This is the lever by which a user latches and opens the door of a laboratory oven. It hangs straight down when latched and turns 90° toward the door's middle to release.

Measure from the door's front face and the latch shaft's axis. The steel shaft is 11.9 mm in diameter and ends 34 mm out. Between 9 and 31 mm out it has two flats, 7.9 mm apart, which face left and right when latched. A 16 mm collar on it ends 6.6 mm out. A fixed cover plate, 6 mm thick, lies on the door from 16 mm above the axis to 151 mm below; the lever must turn clear of it.

The user grips about 100 mm from the axis, with up to 50 N to latch and 80 N when pulling the open door. Fingers need room behind the grip. The door's side edge is 37 mm from the axis, and nothing may stand more than 70 mm off the door. Surfaces reach 70 °C at most and are wiped with alcohol. Quantity: 2,000 a year, one per oven.

At the grip, 50 N makes 5 N m about the shaft, and all of it has to pass from the lever into two small flats. I mould the lever straight over the shaft, so the plastic fills the flats without play and no screw can work loose. Glass-filled nylon stays stiff on a warm door, and 2,000 a year pay for the mould.

The lever reaches 162 mm below the axis, so a hand centred at 100 mm lies fully on it. It is 32 mm wide at the head and narrows to about 25 mm. Its face bows out to 51 mm from the door. The grip is only 10 mm deep, which leaves about 35 mm for fingers over the cover plate.

The back starts at 6.6 mm, level with the collar, and so clears the plate by 0.6 mm. Collar and plastic meet there, and the collar shuts the mould.

A solid head would sink as it cools. I core it from behind to 3 mm walls, with a boss round the shaft and thin ribs that lead the torque into the walls. Two small spots are thinner, about 1 mm: the floor of the thumb notch at its lower edge, and the skin over the upper edge of the shaft's end.

The model, in FreeCAD:

```python
"""Handle, latched. Origin: on the shaft's axis, at the door's front face; z points toward the user, and y up."""

import math
import FreeCAD as App
import Part
from FreeCAD import Vector

SLIP = 0.1
LEAD = 0.5
ROOT_R = 0.5
HANDLE_W, HANDLE_TIP, HANDLE_L, HANDLE_NECK, HANDLE_WALL = 32, 26, 162, 60, 3
ROSE_T = 6
SHAFT_D = 12
SHAFT_COLLAR = 16
CAM_FLATS = 8
HANDLE_BACK, SHAFT_TIP = ROSE_T + 0.6, 34
KEY_FLATS = (CAM_FLATS - SLIP, 9, 31)


def outline(*corners):
    """A closed wire through corners (u, v) or (u, v, radius)."""
    points = [Vector(c[0], c[1], 0) for c in corners]
    joints = []
    for k, corner in enumerate(corners):
        point = points[k]
        if len(corner) == 2:
            joints.append((point,))
            continue
        radius = corner[2]
        before = (points[k - 1] - point).normalize()
        after = (points[(k + 1) % len(points)] - point).normalize()
        half = before.getAngle(after) / 2
        reach = radius / math.tan(half)
        middle = (before + after).normalize() * (radius / math.sin(half) - radius)
        joints.append((point + before * reach, point + middle, point + after * reach))
    edges = []
    for k, joint in enumerate(joints):
        edges.append(Part.LineSegment(joints[k - 1][-1], joint[0]).toShape())
        if len(joint) == 3:
            edges.append(Part.Arc(*joint).toShape())
    return Part.Wire(edges)


def oblong(w, h, r, v):
    """A rounded rectangle about (0, v)."""
    a, b = w / 2, h / 2
    return outline((a, v + b, r), (-a, v + b, r), (-a, v - b, r), (a, v - b, r))


def extrude_x(wire, x0, x1):
    """The wire lies in y, z."""
    face = Part.Face(wire)
    face.Placement = App.Placement(Vector(x0, 0, 0), App.Rotation(Vector(1, 1, 1), 120))
    return face.extrude(Vector(x1 - x0, 0, 0))


def extrude_y(wire, y0, y1):
    """The wire lies in x, z."""
    face = Part.Face(wire)
    face.Placement = App.Placement(Vector(0, y0, 0), App.Rotation(Vector(1, 0, 0), 90))
    return face.extrude(Vector(0, y1 - y0, 0))


def loft_z(first, z0, second, z1):
    """A body with draft between two like wires."""
    return Part.makeLoft([first.translated(Vector(0, 0, z0)), second.translated(Vector(0, 0, z1))], True, True)


def tongue(w, length, tip_w, inset=0):
    """Outline of the handle: round about the shaft, narrowing toward the lower end."""
    a, b = w / 2 - inset, tip_w / 2 - inset
    return outline((a, a, a - 0.5), (-a, a, a - 0.5), (-b, inset - length, b - 3), (b, inset - length, b - 3))


def bow(inset):
    """Side view of all that lies under the handle's bowed face."""
    start, end = Vector(22, 29 - inset, 0), Vector(-170, 41 - inset, 0)
    arc = Part.Arc(start, Vector(-88, 51 - inset, 0), end).toShape()
    return Part.Wire([arc, *Part.makePolygon([end, Vector(-170, 0, 0), Vector(22, 0, 0), start]).Edges])


def handle_body(inset):
    body = loft_z(tongue(HANDLE_W, HANDLE_L, HANDLE_TIP, inset), HANDLE_BACK, tongue(HANDLE_W, HANDLE_L, HANDLE_TIP, inset + 1), 55)
    body = body.common(extrude_x(bow(inset), -HANDLE_W, HANDLE_W))
    top = max(body.Faces, key=lambda f: f.CenterOfMass.z)
    return body.makeFillet(5 - inset, top.Edges)


def finger_room():
    """All that lies behind the handle."""
    neck = -HANDLE_NECK
    room = extrude_x(bow(10), -HANDLE_W, HANDLE_W)
    room = room.cut(extrude_x(outline((neck, 0), (40, 0), (40, 60), (neck - 9, 60)), -HANDLE_W, HANDLE_W))
    corner = [e for e in room.Edges if abs(e.CenterOfMass.x) < 1 and e.CenterOfMass.z > 35]
    return room.makeFillet(14, corner)


def make_latch_shaft():
    """The end of the shaft that sits in the handle."""
    shaft = Part.makeCylinder((SHAFT_D - SLIP) / 2, SHAFT_TIP)
    shaft = shaft.makeChamfer(LEAD, [e for e in shaft.Edges if e.CenterOfMass.z > SHAFT_TIP - LEAD])
    across, z0, z1 = KEY_FLATS  # key it into the handle
    for x in (-across / 2 - 10, across / 2):
        shaft = shaft.cut(Part.makeBox(10, 40, z1 - z0, Vector(x, -20, z0)))
    return shaft


back, neck = HANDLE_BACK, -HANDLE_NECK

# cored from behind, round a boss for the shaft; ribs lead its torque into the walls
hollow = handle_body(HANDLE_WALL)
hollow = hollow.cut(extrude_x(outline((neck - 0.6, 0), (neck + 0.6, 0), (neck + 1.1, 55), (neck - 1.1, 55)), -HANDLE_W, HANDLE_W))
hollow = hollow.cut(Part.makeCone(SHAFT_COLLAR / 2 + 0.1, SHAFT_COLLAR / 2 + 0.5, 45 - back, Vector(0, 0, back)))
rib = outline((-0.6, back + 6), (0.6, back + 6), (1, 55), (-1, 55))
hollow = hollow.cut(extrude_x(rib, -HANDLE_W, HANDLE_W))
hollow = hollow.cut(extrude_y(rib, -HANDLE_L, 0))
hollow = hollow.makeFillet(HANDLE_WALL / 4, [e for e in hollow.Edges if back + 7 <= e.CenterOfMass.z <= 55])

thumb_notch = loft_z(oblong(19, 4.5, 1.5, -15), 39.8, oblong(20, 5.5, 2, -15), 45)
thumb_notch = thumb_notch.makeFillet(ROOT_R, [e for e in thumb_notch.Edges if e.CenterOfMass.z < 40])

part = handle_body(0)
part = part.cut(hollow)
part = part.cut(finger_room())
part = part.cut(extrude_x(outline((-1.5, 36.6, 0.4), (-1.3, 45), (-2.7, 45), (-2.5, 36.8, 0.4)), -HANDLE_W, HANDLE_W))  # crease under the head
part = part.cut(thumb_notch)
part = part.cut(make_latch_shaft())

result = part
Part.show(result)
```
